The base stands on the table and carries everything in a card shuffler. We need 200,000 a year. x is from the middle, y from mid-depth (front negative), heights from the table.

- Housing: sits on your rim at height 15.5, 204 x 96. Screws 2.9 x 9.5 (head 5.5) enter it from below at (±84, −21) and (±54, 32), height 58.
- Two gear drives: feet at height 8.5, 2.9 screws from below at (±48, 6.9) and (±80, 6.9).
- Four AA cells, 14.5 x 50.5, two a side, changed from below, under height 25 and ahead of y −3. Doors follow your openings; each has an M2 screw. The contacts, of 0.3 strip, slide in from below and have claws that are folded over the roof: six are 9 wide, and one of 23.8 joins the two cells at the inner end of the left box.
- Start lever: 3 mm trunnions at y −10, height 12.9, held by a 2.2 screw. Springs, 6 outside, at (±21, −41). Its stop, height 8.5, takes 80 N. Its two arms pass through your front wall, from x 14.5 to 28 on each side.
- Switch leaves, 6 wide, 2.2 screws: (−18.4, −22.6) at height 13, (18.4, −22.6) at 10.35, both aimed at (0, −41).

So many seats at fixed heights belong in one piece, and at this volume that is an ABS moulding. The floor is 2 mm thick. The battery boxes have 1.6 mm side walls and roofs and are 57 x 30 mm at the mouth; they open downward, so the mould's lower half forms them. Without polarity signs nothing would show which way round the cells go, and a cell put in backwards is charged by the other three and can leak or burst. So the roofs have + and − signs, 5 mm across and sunk 0.3 mm, toward the ends of each cell: plus is at the outer end for the right front and left rear cells, and at the inner end for the other two. The signs are 14 mm either side of the box's middle, since nearer the ends the contacts' springs would hide the minus signs in an empty box.

Four posts rise to 58 mm. Each is bored 6.2 mm from below, so a screw head passes up to a 2 mm seat at the top and 7.5 mm of thread enters the housing. The front two stand on the box roofs and open between the cells.

The door screws are undone at every change of cells, so each gets a 6 mm boss with a 3 mm hole for a brass insert. A cross rib carries the lever's trunnions, beside a post for its screw. Hollow pegs, 4.2 mm across, centre the springs. Each leaf has a boss and a fork that stops it turning.

The model, in FreeCAD:

```python
"""Base."""

import FreeCAD as App
import Part
from FreeCAD import Vector
from math import cos, radians, sin, sqrt, tan

LENGTH, DEPTH = 205, 96
WALL, THIN, RIB, DRAFT = 2, 1.6, 1.2, 0.5
BOTTOM = 6.5
SEAM = 15.5
FLOOR = BOTTOM + WALL
END = LENGTH / 2 - 0.7  # half the length over the housing's end walls
FOOT = ((62, BOTTOM), (81, 0), (86, 1.5), (88.5, BOTTOM))
BASE_END, BASE_CORNER, NOTCH_X = END + 0.4, 1.2, (14, 28.5)
FOOT_DEPTH, POST_TOP, POST_D, POST_BORE = 10, 58, 9.4, 6.2
FLOOR_RIBS_X, FLOOR_RIBS_Y, GUIDES_X, GUIDES_Y = 30, (2, 14, 26, 38), (-50, 50), (-41, 30)
SMALL_PILOT = 1.7
SMALL_BOSS = 4.6
LARGE_CLEAR = 3.2
PIVOT_Y = -10
PIVOT_Z = 12.9
PIVOT_POST = 4.8
TRUNNION_R, TRUNNION_X, PIVOT_PLAY = 1.5, (2.9, 13), 0.15  # wide and close, so that a press toward one side of the lever hardly rolls it
PIVOT_TOP = PIVOT_Z + TRUNNION_R + 0.05
SPRING_X = 21
SPRING_Y = -41
PEG_D = 4.2
PEG_CORE = 2
LEAF_T = 0.3
LEAF_W = 6
CROSSING = -41
LEAF_REACH = 26
LEAF_Z = 13
SWITCH_GAP = 1.75
FORK_AT = -4
BEAD_H = 0.3
BOX_X, BOX_Y, BOX_L, BOX_W, BOX_ROOF = 66.6, -21, 57, 30, 23.1
CELL_Y = 7.4
DOOR_SCREW = -34
DOOR_EAR = 10
DOOR_TAB = 5
DOOR_STEP = WALL + 0.25
NAIL_NOTCH = (4, 8)
INSERT_D, INSERT_L, INSERT_Z = 3, 4, BOTTOM + THIN  # a brass M2 insert takes each door's screw, and the door bears on it
STRIP_T = 0.3
CONTACT_W = 9
CLAW_AT = 2.8
CLAW_W = 1.6
BEND_R = 1
SIGN_X, SIGN_L, SIGN_W, SIGN_DEPTH = 14, 5, 1, 0.3  # far enough in that the contacts' springs don't hide the signs
POSTS = ((84, BOX_Y), (54, 32))
DRIVE_Y = 11.5
CASE_SCREWS = (48, 80)
CASE_SCREW_DEPTH = 4.6
SIDES = (1, -1)


def lean(height, angle=DRAFT):
    return height * tan(radians(angle))


def polar(radius, angle, centre=(0, 0)):
    return centre[0] + radius * cos(radians(angle)), centre[1] + radius * sin(radians(angle))


def at(x, y, z=0, turn=0):
    return App.Placement(Vector(x, y, z), App.Rotation(Vector(0, 0, 1), turn))


def placed(part, places):
    """The part, once at each place."""
    copies = []
    for place in places:
        copy = part.copy()
        copy.Placement = place * part.Placement
        copies.append(copy)
    return copies


LEAVES = ((-45, LEAF_Z), (-135, LEAF_Z - SWITCH_GAP - 2 * BEAD_H - LEAF_T))
BOXES = [at(side * BOX_X, BOX_Y, 0, 90 - 90 * side) for side in SIDES]
BRIDGE_W = CONTACT_W + 2 * CELL_Y


def frustum(bottom, top, z0, z1):
    """A block with these half widths and half depths at its bottom, z0, and its top, z1."""
    (x0, y0), (x1, y1) = bottom, top
    wedge = Part.makeWedge(-x0, z0, -y0, -y1, -x1, x0, z1, y0, y1, x1)
    return wedge.rotated(Vector(0, 0, 0), Vector(1, 0, 0), 90)


def pad(width, depth, z0, z1, draft=1, radius=0):
    """A block that has this size at z0 and narrows toward z1."""
    x, y, narrowing = width / 2, depth / 2, lean(abs(z1 - z0), draft)
    low, high = (0, narrowing) if z1 > z0 else (narrowing, 0)
    z0, z1 = min(z0, z1), max(z0, z1)
    if not radius:
        return frustum((x - low, y - low), (x - high, y - high), z0, z1)
    # the corners are quarter cones with upright axes
    cx, cy = x - radius, y - radius
    corner = Part.makeCone(radius - low, radius - high, z1 - z0, Vector(0, 0, 0), Vector(0, 0, 1), 90)
    corners = placed(corner, [at(cx, cy, z0), at(-cx, cy, z0, 90), at(-cx, -cy, z0, 180), at(cx, -cy, z0, 270)])
    along = frustum((x - low, cy), (x - high, cy), z0, z1)
    across = frustum((cx, y - low), (cx, y - high), z0, z1)
    return along.fuse([across] + corners).removeSplitter()


def peg(d, z0, z1, draft=1):
    """A round boss or core that has this diameter at its tip, z1, and widens toward z0."""
    height, foot, up = abs(z1 - z0), Vector(0, 0, z0), Vector(0, 0, 1 if z1 > z0 else -1)
    if draft:
        return Part.makeCone(d / 2 + lean(height, draft), d / 2, height, foot, up)
    return Part.makeCylinder(d / 2, height, foot, up)


def pilot(d, mouth, end):
    """A cored hole that has this diameter halfway down."""
    return peg(d - lean(abs(end - mouth)), mouth, end, DRAFT)


def both_sides(points):
    return [at(side * x, y) for x, y in points for side in SIDES]


def pan(inset=0):
    """The base's body with its feet; inset by a wall, the hollow in it."""
    half, low = BASE_END - inset, BOTTOM + inset
    corner = half - lean(SEAM - low, 1)
    outline = [(-corner, low), (corner, low), (half, SEAM), (-half, SEAM), (-corner, low)]
    profile = Part.makePolygon([Vector(x, -DEPTH / 2, z) for x, z in outline])
    body = Part.Face(profile).extrude(Vector(0, DEPTH, 0))
    # the two long bottom edges at the ends
    edges = [e for e in body.Edges if abs(e.CenterOfMass.z - low) < 0.01 and abs(e.CenterOfMass.x) > 1]
    body = body.makeFillet(4 - inset, edges)
    for y in (-DEPTH / 2 + FOOT_DEPTH / 2, DEPTH / 2 - FOOT_DEPTH / 2):
        body = body.fuse(feet(inset, y < 0).translated(Vector(0, y, 0)))
    return body.common(pad(2 * half, DEPTH - 2 * inset, SEAM, -1, 1, max(BASE_CORNER - inset, 0)))


def feet(inset, front):
    # One row of feet; the front row has a third under the lever
    inner, sole, heel, outer = FOOT

    def point(x, z):
        return Vector(x, -FOOT_DEPTH, z)

    def midway(end):
        # A point on the arc that leaves the sole level and ends here
        radius = ((end[0] - sole[0]) ** 2 + end[1] ** 2) / (2 * end[1])
        reach = (end[0] - sole[0]) / 2
        return point(sole[0] + reach, radius - sqrt(radius**2 - reach**2))

    arcs = [
        Part.Arc(point(*inner), midway(inner), point(*sole)).toShape(),
        Part.Arc(point(*sole), midway(heel), point(*heel)).toShape(),
    ]
    lines = Part.makePolygon(
        [point(*heel), point(*outer), point(outer[0], SEAM), point(inner[0], SEAM), point(*inner)]
    )
    profile = Part.Face(Part.Wire(arcs + lines.Edges))
    if inset:
        profile = profile.makeOffset2D(-inset, 2)
    row = profile.extrude(Vector(0, 2 * FOOT_DEPTH, 0))
    row = row.fuse(row.mirror(Vector(0, 0, 0), Vector(1, 0, 0)))
    if front:
        row = row.fuse(
            Part.makeCylinder(FLOOR + 1 - inset, 2 * FOOT_DEPTH, point(0, FLOOR + 1), Vector(0, 1, 0))
        )
    return row.common(pad(LENGTH, FOOT_DEPTH + 0.6 - 2 * inset, FLOOR + inset, -1, 1))


def battery_box():
    return pad(BOX_L + 2 * THIN, BOX_W + 2 * THIN, BOTTOM + 1, BOX_ROOF + THIN, DRAFT)


def battery_room(bridged):
    # Room for two cells, with the door's recess and the contacts' slots
    ledge, pair = BOTTOM + THIN, [(CELL_Y, CONTACT_W), (-CELL_Y, CONTACT_W)]
    contacts = [(1, *slot) for slot in pair] + [(-1, *slot) for slot in ([(0, BRIDGE_W)] if bridged else pair)]
    room = Part.makeBox(BOX_L, BOX_W, THIN, Vector(-BOX_L / 2, -BOX_W / 2, BOTTOM))
    parts = [
        Part.makeCylinder(DOOR_EAR / 2, THIN, Vector(DOOR_SCREW, 0, BOTTOM)),
        Part.makeBox(-DOOR_SCREW, DOOR_EAR, THIN, Vector(DOOR_SCREW, -DOOR_EAR / 2, BOTTOM)),
        pad(BOX_L - 2 * THIN, BOX_W, ledge, BOX_ROOF, DRAFT),
    ]
    claw_l, claw_w = BEND_R + STRIP_T, 2 * CLAW_AT + CLAW_W + 0.3
    claw_slot = Part.makeBox(claw_l, claw_w, THIN, Vector(-claw_l / 2, -claw_w / 2, 0))
    for side, y, width in contacts:
        parts += [
            pad(0.9, width + 0.5, BOTTOM, BOX_ROOF, DRAFT).translated(Vector(side * (BOX_L / 2 - 0.28), y, 0)),
            pad(2, width - 1.4, ledge, BOX_ROOF, DRAFT).translated(Vector(side * (BOX_L / 2 - 1.3), y, 0)),
            claw_slot.translated(Vector(side * (BOX_L - BEND_R - STRIP_T) / 2, y, BOX_ROOF)),
        ]
    # polarity signs in the roof: a bar toward each end of a cell, and a stroke across it at the plus
    bars = both_sides([(SIGN_X, -CELL_Y), (SIGN_X, CELL_Y)])
    strokes = [at(side * SIGN_X, -side * CELL_Y) for side in SIDES]
    parts += placed(pad(SIGN_L, SIGN_W, BOX_ROOF, BOX_ROOF + SIGN_DEPTH), bars)
    parts += placed(pad(SIGN_W, SIGN_L, BOX_ROOF, BOX_ROOF + SIGN_DEPTH), strokes)
    # window for the door's tab
    window = pad(2 * THIN + 1, DOOR_TAB + 2.6, BOTTOM, BOTTOM + DOOR_STEP + THIN + 0.3)
    parts.append(window.translated(Vector(BOX_L / 2 - 0.4, 0, 0)))
    # notch for a fingernail, beyond and above the tip of the door's ear
    parts.append(pad(*NAIL_NOTCH, BOTTOM, ledge + 0.8).translated(Vector(DOOR_SCREW - DOOR_EAR / 2 - 0.5, 0, 0)))
    return room.fuse(parts).removeSplitter()


base = pan().cut(pan(WALL))
base = base.cut(placed(pad(NOTCH_X[1] - NOTCH_X[0], 3, SEAM, FLOOR), both_sides([(sum(NOTCH_X) / 2, -DEPTH / 2 + 1)])))

# Battery boxes, posts, ribs and the seats of lever and switch
box = battery_box().fuse(
    [
        pad(DOOR_EAR + 12.5, DOOR_EAR + 4, FLOOR - 1, FLOOR + THIN, radius=3).translated(Vector(DOOR_SCREW + 2, 0, 0)),
        # a web ties the insert's boss to the box
        pad(INSERT_D, WALL, FLOOR, INSERT_Z + INSERT_L).translated(Vector(DOOR_SCREW + INSERT_D, 0, 0)),
        peg(2 * INSERT_D, FLOOR, INSERT_Z + INSERT_L + 1).translated(Vector(DOOR_SCREW, 0, 0)),
    ]
).removeSplitter()
base = base.fuse(placed(box, BOXES))
base = base.cut(placed(peg(INSERT_D, SEAM, BOTTOM, 0).translated(Vector(DOOR_SCREW, 0, 0)), BOXES))
base = base.cut(placed(battery_room(bridged=False), BOXES[:1])).cut(placed(battery_room(bridged=True), BOXES[1:]))

for x, y in POSTS:
    places = both_sides([(x, y)])
    base = (
        base.fuse(placed(peg(POST_D, BOX_ROOF + 1 if y == BOX_Y else FLOOR, POST_TOP, DRAFT), places))
        .cut(placed(peg(LARGE_CLEAR, POST_TOP - WALL, POST_TOP, 0), places))
        .cut(placed(peg(POST_BORE, BOX_ROOF if y == BOX_Y else BOTTOM, POST_TOP - WALL, DRAFT), places))
    )
case_screws = both_sides([(x, DRIVE_Y - CASE_SCREW_DEPTH) for x in CASE_SCREWS])
base = base.cut(placed(peg(LARGE_CLEAR, BOTTOM, FLOOR, 0), case_screws))

# ribs that locate the shell
guides = [at(side * (END - WALL), y, 0, 90 - 90 * side) for side in SIDES for y in GUIDES_Y]
guides += [at(x, side * (DEPTH / 2 - WALL), 0, 90 * side) for side in SIDES for x in GUIDES_X]
guide = pad(WALL, 1.4, FLOOR - 0.5, SEAM, DRAFT).fuse(
    pad(2.1, 1.4, FLOOR - 0.5, SEAM + 2, DRAFT).translated(Vector(-1.25, 0, 0))
).removeSplitter()
base = base.fuse(placed(guide, guides))

# floor ribs
base = base.fuse(placed(pad(2 * FLOOR_RIBS_X, RIB, FLOOR, FLOOR + WALL), [at(0, y) for y in FLOOR_RIBS_Y]))
base = base.fuse(
    placed(
        pad(RIB, FLOOR_RIBS_Y[-1] + WALL, FLOOR, FLOOR + WALL),
        both_sides([(FLOOR_RIBS_X, sum(FLOOR_RIBS_Y) / len(FLOOR_RIBS_Y))]),
    )
)

# the lever's post and fulcrum
pivot = Vector(0, PIVOT_Y, 0)
base = (
    base.fuse(pad(2 * TRUNNION_X[1] + 2, 1.5, FLOOR, PIVOT_Z - TRUNNION_R - PIVOT_PLAY).translated(pivot))
    .fuse(peg(PIVOT_POST, FLOOR, PIVOT_TOP, DRAFT).translated(pivot))
    .cut(pilot(SMALL_PILOT, SEAM, BOTTOM).translated(pivot))
)
springs = both_sides([(SPRING_X, SPRING_Y)])
base = base.fuse(placed(peg(PEG_D, FLOOR, FLOOR + THIN), springs)).cut(placed(pilot(PEG_CORE, FLOOR + THIN, FLOOR), springs))

for turn, z in LEAVES:
    floor = FLOOR - z
    leaf = [at(*polar(-LEAF_REACH, turn, (0, CROSSING)), z, turn)]
    base = (
        base.fuse(placed(peg(SMALL_BOSS, floor, 0), leaf))
        .fuse(placed(peg(SMALL_BOSS, floor - 1, -8), leaf))
        .cut(placed(pilot(SMALL_PILOT, 0, -6.8), leaf))
        # a fork keeps the leaf from turning
        .fuse(placed(pad(RIB, LEAF_W + 3, floor, 0.9).translated(Vector(FORK_AT, 0, 0)), leaf))
        .cut(placed(pad(WALL, LEAF_W + 0.4, 1, -0.1).translated(Vector(FORK_AT, 0, 0)), leaf))
    )

result = base.removeSplitter()
Part.show(result)
```
